A hand tool for lifting hot blocks is stowed in the back of a bench heater. Design the piece inside the case that receives and holds it, so that it cannot fall out when the heater is carried.

The tool is an 8 mm rod with an M6 tip, 9 mm long, below a shoulder whose edge is chamfered 0.3 mm. It enters level through an 11 mm hole in the rear wall, 8.5 mm above the case floor. Stowed, the shoulder lies 49.3 mm in from the rear face. The user cannot see the inside and must find the thread by feel. Freeing the tool takes about 200 N mm.

The wall is 1.5 mm thick. The floor is 1.5 mm steel, reachable from below. You have 20 mm to each side of the rod and 30 mm above the floor, where a warm tray begins. 4,000 a year.

The M6 tip already on the tool can hold it, so the holder is a guide bore with a thread at its end. Plain 6061 flat bar, sawn to 25 x 56 x 15 mm, then drilled and tapped in a jig, needs no mould and takes the thread directly.

The 8.5 mm bore gives the rod 0.25 mm a side and runs 45 mm deep, so the tip arrives in line with its thread. A 1.5 mm lead-in opens the mouth to 11.5 mm, wider than the hole in the rear wall, and catches a tip that comes in off centre. It leaves 0.75 mm of metal above the mouth, the thinnest place.

The drill's own 118° cone is the seat for the shoulder. Behind it about 10 mm of M6 thread takes the whole tip. Two M3 threads from below, one on each side of the bore, hold the piece against twisting.

The part in build123d (millimetres):

```python
"""Lifter holder. Its bore leads the stowed lifter to an M6 thread, and the rod's shoulder seats in the drill's cone.
The mouth is at y = 0, 4 mm in from the case's rear face, and z = 0 is the top of the case floor."""

import math
from build123d import *

SHEET = 1.5
FOOT_H = 8
FLOOR = FOOT_H + SHEET
LIFTER_Z = 18
HOLDER = (25, 56, 15)
HOLDER_BORE = 8.5
HOLDER_DEPTH = 45
HOLDER_LEAD_IN = 1.5
HOLDER_SCREWS, HOLDER_THREAD = [(-8.5, 26), (8.5, 48)], 6
DRILL_CONE = math.tan(math.radians(90 - 118 / 2))
UP = (Align.CENTER, Align.CENTER, Align.MIN)

r, long = HOLDER_BORE / 2, HOLDER[1]
with BuildPart() as holder:
    Box(*HOLDER, align=(Align.CENTER, Align.MIN, Align.MIN))
    with BuildSketch(Plane.XY.offset(LIFTER_Z - FLOOR)):
        Polygon((0, 0), (r + HOLDER_LEAD_IN, 0), (r, HOLDER_LEAD_IN), (r, HOLDER_DEPTH), (3, HOLDER_DEPTH + (r - 3) * DRILL_CONE), (3, long), (0, long), align=None)
    revolve(axis=Axis((0, 0, LIFTER_Z - FLOOR), (0, 1, 0)), mode=Mode.SUBTRACT)
    with Locations(*HOLDER_SCREWS):
        Cylinder(1.5, HOLDER_THREAD, align=UP, mode=Mode.SUBTRACT)  # M3
        Cylinder(1.25, HOLDER_THREAD + 2, align=UP, mode=Mode.SUBTRACT)

result = holder.part
```
